- Belt pulley on the input shaft of a robot's forearm-roll reducer.
- Shaft: hollow, 42 mm outside and 36 inside, with a 45 mm shoulder (the datum). It ends 24.5 mm from the shoulder and has a 4 mm wide key.
- Belt: HTD 5M, 9 mm wide, 295 mm long, running 14 to 23 mm from the shoulder.
- Motor pulley: 22 teeth, centres adjustable about 74 mm. Its only flange stands 24 mm from the shoulder, just past the belt's edge on the free-end side. The reduction should be about 1.64:1.
- At assembly the belt already hangs on the motor, and this pulley is pushed into its loop with the shaft's free end first.
- Up to 2,080 rpm; 6.2 N m at the motor's peak.
- Closed housing, some grease.
- 300 a year.

The ratio asks for 36 teeth: 36 / 22 = 1.636, and a 295 mm belt then gives centres of 74.2 mm. The toothed rim comes out 56.2 mm across. Peak belt pull is 6.2 / 0.0286 = 217 N, so anodised 6061 is strong enough and keeps the spinning mass down.

The assembly decides the shape. A flange at the free end would catch the belt as the pulley enters the loop, so there is only one, 62 mm across, on the shoulder side. The motor pulley's flange keeps the belt from running off the other way. The toothed face is 11.5 mm wide for the 9 mm belt.

The key carries the torque. An M3 set screw in the hub, 90° from the keyway, stops the pulley sliding off. The keyway is 1.8 mm deep, which leaves about 3 mm of metal under a tooth groove. I turn the blank, mill the grooves and broach the keyway.

CAD program (build123d, mm):

```python
"""J4 (forearm roll) pulley. The shaft's shoulder, the datum, is at z = 6; +z points to the shaft's free end."""

import math
from dataclasses import dataclass
from types import SimpleNamespace as Sizes
from build123d import *

FRONT = (1, 0, 0)
FAR = (0, 1, 0)
CUT = Mode.SUBTRACT
SIDES = (-1, 1)
PITCH = {3: 0.5, 4: 0.7, 5: 0.8, 6: 1, 8: 1.25, 10: 1.5, 12: 1.75, 16: 2, 20: 2.5, 25: 1.5, 32: 1.5, 40: 1.5}


@dataclass(frozen=True)
class Holes:
    """Like holes with their mouths at `at`, facing `out`. thread: tapped depth; sink: (diameter, height) of a counterbore above the mouth; cone: diameter of a countersink."""
    at: list
    out: tuple
    d: float
    depth: float
    thread: float = 0
    sink: tuple = ()
    through: bool = False
    reamed: bool = False
    cone: float = 0


def facing(at, out, x=None):
    return Plane(at, x or (FAR if abs(Vector(out).X) > 0.5 else Vector(FRONT) - Vector(out) * Vector(out).X), out)


def polar(r, angle, centre=(0, 0)):
    return centre[0] + r * math.cos(math.radians(angle)), centre[1] + r * math.sin(math.radians(angle))


def on(plane, spots):
    return [tuple(plane.from_local_coords((u, v, 0))) for u, v in spots]


def tapped(plane, spots, d, thread, through=False):
    return Holes(on(plane, spots), tuple(plane.z_dir), d, thread + (0 if through else math.ceil(2.5 * PITCH[d])), thread, through=through)


shaft_shoulder = 6
belt = Sizes(pitch=5, line=0.57, back=1.6, width=9, start=20)
belt_groove = Sizes(depth=2.16, root=1.56, flank=7, tip=0.48)  # HTD 5M to JB/T 7512.2: root and tip radii, and the flare of each flank in degrees
j4_pulley = Sizes(teeth=36, bore=42, hub=56, start=shaft_shoulder, key=4, nose=48, cup=())
pulley = Sizes(flange_from=17.5, teeth_from=19, end=30.5, flange=3, screw_z=12)


def outline(points, plane=Plane.XY, r=0):
    face = Face(Wire.make_polygon([(u, v, 0) for u, v in points]))
    face = face if face.normal_at().Z > 0 else Face(Wire.make_polygon([(u, v, 0) for u, v in points[::-1]]))
    return plane * (face.fillet_2d(r, face.vertices()) if r else face)


def block(x0, x1, y0, y1, z0, z1, mode=Mode.ADD):
    add(Solid.make_box(abs(x1 - x0), abs(y1 - y0), abs(z1 - z0), Plane((min(x0, x1), min(y0, y1), min(z0, z1)))), mode=mode)


def spin(profile, plane=Plane.XY, mode=Mode.ADD):
    """Revolves (radius, height) points about the plane's normal."""
    revolve(outline(profile, Plane(plane.origin, plane.x_dir, -plane.y_dir)), Axis(plane.origin, plane.z_dir), mode=mode)


def broken(profile, size=0.5):
    """A turned profile with a lead-in chamfer on each outside corner."""
    points, out = [Vector(p) for p in profile], []
    sense = sum(a.cross(b).Z for a, b in zip(points, points[1:] + points[:1]))
    for a, b, c in zip(points[-1:] + points[:-1], points, points[1:] + points[:1]):
        before, after = (b - a).normalized(), (c - b).normalized()
        outside = before.cross(after).Z * math.copysign(1, sense) > 0.99 and b.X > 0 and min((b - a).length, (c - b).length) > 2 * size
        out += [b - before * size, b + after * size] if outside else [b]
    return [(p.X, p.Y) for p in out]


def drill(*groups):
    tools = []
    for h in groups:
        r = h.d / 2
        core = r - PITCH[h.d] / 2 if h.thread and not h.through else r
        profile = [(0, h.sink[1]), (h.sink[0] / 2, h.sink[1]), (h.sink[0] / 2, 0), (r, 0)] if h.sink else [(0, 0.2), (r, 0.2)]
        if h.cone:
            profile = [(0, 0.2), (h.cone / 2 + 0.2, 0.2), (r, r - h.cone / 2)]
        profile += [(r, -h.thread), (core, -h.thread)] * (core < r) + [(core, -h.depth), (0, -h.depth - (0 if h.through else 0.6 * core))]
        tool = Solid.revolve(outline(profile, Plane.XZ), 360, Axis.Z)
        tools += [facing(p, h.out) * tool for p in h.at]
    add(tools, mode=CUT)


def keyway_top(bore_d, key):
    return bore_d / 2 + key / 2 - 0.2


def keyway(bore_d, key, start, end):
    block(0, keyway_top(bore_d, key), -key / 2, key / 2, start, end, CUT)


def pulley_radius(p):
    return p.teeth * belt.pitch / math.tau - belt.line


def pulley_profile(p):
    r = pulley_radius(p)
    if p.cup:
        foot = [(p.bore / 2, p.cup[1]), (p.cup[0] / 2, p.cup[1]), (p.cup[0] / 2, p.start), (r + pulley.flange, p.start)]
    else:
        foot = [(p.bore / 2, p.start), (p.nose / 2, p.start), (p.nose / 2, p.start + 0.6), (p.hub / 2, p.start + 0.6), (p.hub / 2, pulley.flange_from), (r + pulley.flange, pulley.flange_from)]
    return [*foot, (r + pulley.flange, pulley.teeth_from), (r, pulley.teeth_from), (r, pulley.end), (p.bore / 2, pulley.end)]


def pulley_tap(p):
    return tapped(facing((0, p.hub / 2, pulley.screw_z), FAR), [(0, 0)], 3, (p.hub - p.bore) / 2 + 1, through=True)


def groove_side(p, off=0):
    """One side of the groove on +x, or a path that far off it: the root's middle, both ends of the flank, and where the tip radius meets the rim."""
    g, r = belt_groove, pulley_radius(p)
    centre, along, normal = Vector(r - g.depth + g.root, 0), Vector(polar(1, g.flank)), Vector(polar(1, g.flank + 90))
    beside = centre + normal * (g.root + g.tip)
    tip = beside + along * (math.sqrt((r - g.tip) ** 2 - beside.dot(normal) ** 2) - beside.dot(along))
    points = centre - Vector(g.root - off, 0), centre + normal * (g.root - off), tip - normal * (g.tip + off), tip.normalized() * (r + off)
    return [(q.X, q.Y) for q in points]


def groove_section(p):
    with BuildSketch() as sketch:
        with BuildLine():
            for side in SIDES:
                root, foot, head, rim = ((x, side * y) for x, y in groove_side(p))
                RadiusArc(root, foot, side * belt_groove.root)
                Line(foot, head)
                RadiusArc(head, rim, -side * belt_groove.tip)
                Polyline(rim, (rim[0] + 1, rim[1]), (rim[0] + 1, 0))
        make_face()
    return sketch.face()


p = j4_pulley

groove = groove_section(p)
with BuildPart() as part:
    spin(broken(pulley_profile(p), 0.3))
    with BuildSketch(Plane.XY.offset(pulley.teeth_from)):
        with PolarLocations(0, p.teeth):
            add(groove)
    extrude(amount=pulley.end - pulley.teeth_from, mode=CUT)
    keyway(p.bore, p.key, 0, pulley.end)
    if not p.cup:
        drill(pulley_tap(p))

result = part.part
```
